The last stretch of an air tube along a finger's back, this piece seals the tube and pulls the fingertip both ways, with 12.3 N at +100 kPa and 7.4 N at −60 kPa. From the datum, a clip of 11.5 mm bore and 7 mm width, the tube comes in unbroken from 14.3 mm behind; an end cap 21.5 mm ahead has the same bore up to 2.1 mm past its middle, then a room of 14.1 mm diameter and 2.6 mm length. Between clip and cap it bends from −6° to 60°, resting at 36°, about a tape 10.2 mm below its axis; 120,000 are needed a year.

The end must be tight and must carry pull as well as push. Blowing the tube shut in plasticised PVC saves a plug and a joint that could leak.

Behind the end wall the tube swells into a collar, 14 mm in diameter and 2.4 mm long, which lies in the cap's room. Pressure pushes its face against the cap. Suction pulls its shoulder, 1.25 mm high, against the face round the cap's bore. Even on the upper half of the shoulder's flat ring, 12 mm², 7.4 N is only 0.6 MPa. The collar's edges are rounded by 0.6 mm and its wall is 0.5 mm.

Between clip and cap are four folds of 17 mm over 9 mm, with 35.5 mm of wall. At 60° the outer side spans 14.1 + 1.05 × 18.7 = 34 mm, so the folds are nearly drawn out but the wall isn't stretched. The lands have 1 mm of wall for the clip's and cap's grip. The tube is blown straight; the 36° is only how the finger holds it.

CAD program (CadQuery, mm):

```python
"""Tip bellows. Zero is on the cloth under the middle of the datum clip, 12 mm below the tube's axis; there Y runs toward the fingertip and Z out of the finger's back."""

import math
import cadquery as cq

CLOTH = 2
FOLD_ZONE = 5  # the length of cloth that is drawn bent between two clips
PITCH = 21.5  # clip to clip, as blown and along the slack cloth
AXIS_H = 12  # the bellows' axis over the cloth
CREST, ROOT, LAND, LAND_W = 17, 9, 11.5, 7.4
FOLDS, CREST_R, ROOT_R = 4, 0.85, 0.35  # folds in a group, and the outside radii at their crests and roots
SKIN, LAND_SKIN = 0.5, 1  # the walls of folds and lands, from a programmed parison
NECK_BORE = LAND - 2 * LAND_SKIN  # sized by the blow pin
COLLAR, COLLAR_R, COLLAR_SKIN = 14, 0.6, 0.5  # the bellows' shut end
CURLED = (0, 36)
SLACK = 0.1
END_LAND = 2.1
END_ROOM = 4.7


def fold_flank(foot):
    """Half a fold as three runs of (along, radius, angle of the wall): round its foot at that radius, up the flank, and round to the crest."""
    low, high = cq.Vector(0, foot + ROOT_R), cq.Vector((PITCH - LAND_W) / FOLDS / 2, CREST / 2 - CREST_R)
    slope = math.atan2((high - low).y, (high - low).x) + math.asin((ROOT_R + CREST_R) / (high - low).Length)
    rise = [(ROOT_R * math.sin(a), low.y - ROOT_R * math.cos(a), a) for a in (0, slope / 2, slope)]
    crown = [(high.x - CREST_R * math.sin(a), high.y + CREST_R * math.cos(a), a) for a in (slope, slope / 2, 0)]
    return rise, [rise[-1], crown[0]], crown


def bellows_wall(groups, first):
    """The wall as runs of (along, radius, angle, thickness) on its outside; a run of two points is straight, a longer one is round.
    It starts so many folds into its first group, and ends at the collar."""
    step, runs, at = (PITCH - LAND_W) / FOLDS, [], -END_LAND
    for group in range(groups):
        start = group * PITCH + LAND_W / 2
        runs.append([(s, LAND / 2, 0, LAND_SKIN) for s in (at, start)])
        for k in range(FOLDS):
            up = [[(start + k * step + s, r, a) for s, r, a in run] for run in fold_flank((ROOT if k else LAND) / 2)]
            down = [[(start + (k + 1) * step - s, r, -a) for s, r, a in run[::-1]] for run in fold_flank((ROOT if k < FOLDS - 1 else LAND) / 2)[::-1]]
            for run in (*up[:2], up[2][:2] + down[0], *down[1:]):
                runs.append([(s, r, a, LAND_SKIN if abs(r - LAND / 2) < 1e-6 else SKIN) for s, r, a in run])
        at = start + FOLDS * step
    runs.append([(s, LAND / 2, 0, LAND_SKIN) for s in (at, groups * PITCH + END_LAND + SLACK)])
    near = LAND_W / 2 + first * step
    return [run for run in runs if run[1][0] > near + 0.01]


def bellows_section(groups, first):
    """All round the wall as runs of (along, radius, shift along the bellows): out along the outside, and back along the inside."""
    wall = bellows_wall(groups, first)
    outside = [[(s, r, 0) for s, r, _, _ in run] for run in wall]
    inside = [[(s, r - skin * math.cos(a), skin * math.sin(a)) for s, r, a, skin in run[::-1]] for run in wall[::-1]]
    start, end = outside[-1][-1][0], groups * PITCH + END_ROOM - SLACK
    rim, bulge = COLLAR / 2 - COLLAR_R, COLLAR_R * math.sqrt(0.5)
    near = [(start, rim, 0), (start + COLLAR_R - bulge, rim + bulge, 0), (start + COLLAR_R, COLLAR / 2, 0)]
    far = [(start + end - s, r, 0) for s, r, _ in near[::-1]]
    outside += [[outside[-1][-1], near[0]], near, [near[-1], far[0]], far]
    inner = [(end, 0, -COLLAR_SKIN), (end, COLLAR / 2 - COLLAR_SKIN, -COLLAR_SKIN), (start, COLLAR / 2 - COLLAR_SKIN, COLLAR_SKIN), (start, NECK_BORE / 2, COLLAR_SKIN)]
    inside[0][0] = inner[-1]
    corners = [far[-1], (end, 0, 0), *inner]
    return [*outside, *map(list, zip(corners, corners[1:])), *inside, [inside[-1][-1], outside[0][0]]]


def ring(s, r, shift):
    """A circle across the bellows at length s; the second fold group turns evenly from land to land."""
    angle, span = math.radians(bends[1]), PITCH - LAND_W
    depth = FOLD_ZONE / angle + CLOTH / 2 + (span - FOLD_ZONE) / 2 / math.tan(angle / 2)
    past = s - PITCH - LAND_W / 2
    bent = min(max(past, 0), span)
    turn = cq.Location((0, LAND_W / 2, -depth), (1, 0, 0), -bends[1] * bent / span)
    across = cq.Location((0, past - bent + shift, depth + AXIS_H), (1, 0, 0), -90)
    return cq.Wire.makeCircle(r, cq.Vector(0, 0, 0), cq.Vector(0, 0, 1)).moved(turn * across)


def run_faces(run):
    """The faces that a run sweeps round the bellows: a flat disc or annulus, or a lofted wall without its end caps."""
    points = sorted((p for p in run if p[1]), key=lambda p: -p[1])
    if not points:
        return []
    if len(points) == 1 or run[0][::2] == run[-1][::2]:
        outer, *holes = [ring(*p) for p in points]
        return [cq.Face.makeFromWires(outer, holes)]
    loft = cq.Solid.makeLoft([ring(*p) for p in run])
    return [face for face in loft.Faces() if face.geomType() != "PLANE"]


bends = CURLED

faces = []
for run in bellows_section(len(bends), first=1):
    faces += run_faces(run)
stretch = cq.Solid.makeSolid(cq.Shell.makeShell(faces)).fix()

result = cq.Workplane(obj=stretch)
```
